Dust must stay out of a motor's encoder. A plastic cap with an octagonal flange, 120 mm across flats, is screwed on a painted aluminium end face. Collars on the cap stop against the metal and hold the gap at 1 mm, so the seal never carries the screws' load.

From the motor's axis, four collars of 6.5 mm lie at radius 58.5, the first at −26° and the rest at 90° steps. Two of 5.4 mm lie at radius 52, at 112.5° and 292.5°. The end face has four notches, 10 mm wide with round inner ends and open outward, that reach in to radius 55 at 22.5° and every 90° from there; 0° is the middle of a flat. Under its flange the cap is hollow, 99 mm across the flats at 0° and 90° and 93 mm across those between, and its wall bends in round the collars, 7 mm from the middle of each smaller one. Toward 0° a bay in the cap, 35 mm wide with 4 mm corners, reaches out to 54 mm from the axis. The encoder's board, 72 mm across, stands in the middle. A cable bush with a collar of 7.5 mm sits on the end face at radius 41, at 180°. The plastic flange is only 4 mm thick and must not bow. The cap comes off for repairs. 400 a year.

A thin plastic flange can't press a solid rubber sheet flat between its screws, so I use closed-cell foam, which seals with little force. At 1.5 mm thick it is squeezed by a third in the 1 mm gap. That follows small unevenness in the casting and still springs back when the cap has been off.

The outline is the flange's own octagon. The middle hole is 90 mm, which clears the board and, by 0.25 mm, the cable bush. Dust could get in from the notches, and there only the foam under the cap's rim is squeezed and seals: 4.2 mm behind each smaller collar, 3.9 mm at the notch at 202.5°, and just 1.9 mm between the notch at 22.5° and the corner of the bay. That is the seal's weakest spot, though the squeezed foam still runs all the way round. The holes for the collars are 6.7 and 5.6 mm, 0.2 over them, so the collars reach the metal and place the gasket at the same time.

It is laser cut from sheet: no cutting die to pay for, and the narrow strips beside the outer holes come out clean.

The part in build123d (millimetres):

```python
"""Cap gasket."""

import math
from build123d import *

CLEAR = {3: 3.4, 4: 4.5, 5: 5.5, 6: 6.6, 8: 9, 10: 11}
TIE_ANGLE = 22.5
CAP_FLANGE = 120
GASKET_T = 1.5
GASKET_HOLE = 90
COLLAR_WALL = 1
CAP_SCREW_R = 58.5
CAP_SCREW_ANGLE = -26
CAP_PIN_R = 52


def polar(r, angle):
    return r * math.cos(math.radians(angle)), r * math.sin(math.radians(angle))


def circle_of(d, count, start=0):
    return [polar(d / 2, start + 360 * k / count) for k in range(count)]


CAP_SCREWS = circle_of(2 * CAP_SCREW_R, 4, CAP_SCREW_ANGLE)
CAP_PINS = circle_of(2 * CAP_PIN_R, 2, TIE_ANGLE + 90)


def octagon(flats, corner=2):
    with BuildSketch() as outline:
        RegularPolygon(flats / 2, 8, major_radius=False, rotation=22.5)
        fillet(outline.vertices(), corner)
    return outline.sketch


GASKET_HOLES = [(x, y, CLEAR[d] + 2 * COLLAR_WALL + 0.2) for spots, d in ((CAP_SCREWS, 4), (CAP_PINS, 3)) for x, y in spots] + [(0, 0, GASKET_HOLE)]

with BuildPart() as gasket:
    with BuildSketch():
        add(octagon(CAP_FLANGE, 3))
        for x, y, d in GASKET_HOLES:
            with Locations((x, y)):
                Circle(d / 2, mode=Mode.SUBTRACT)
    extrude(amount=GASKET_T)

result = gasket.part
```
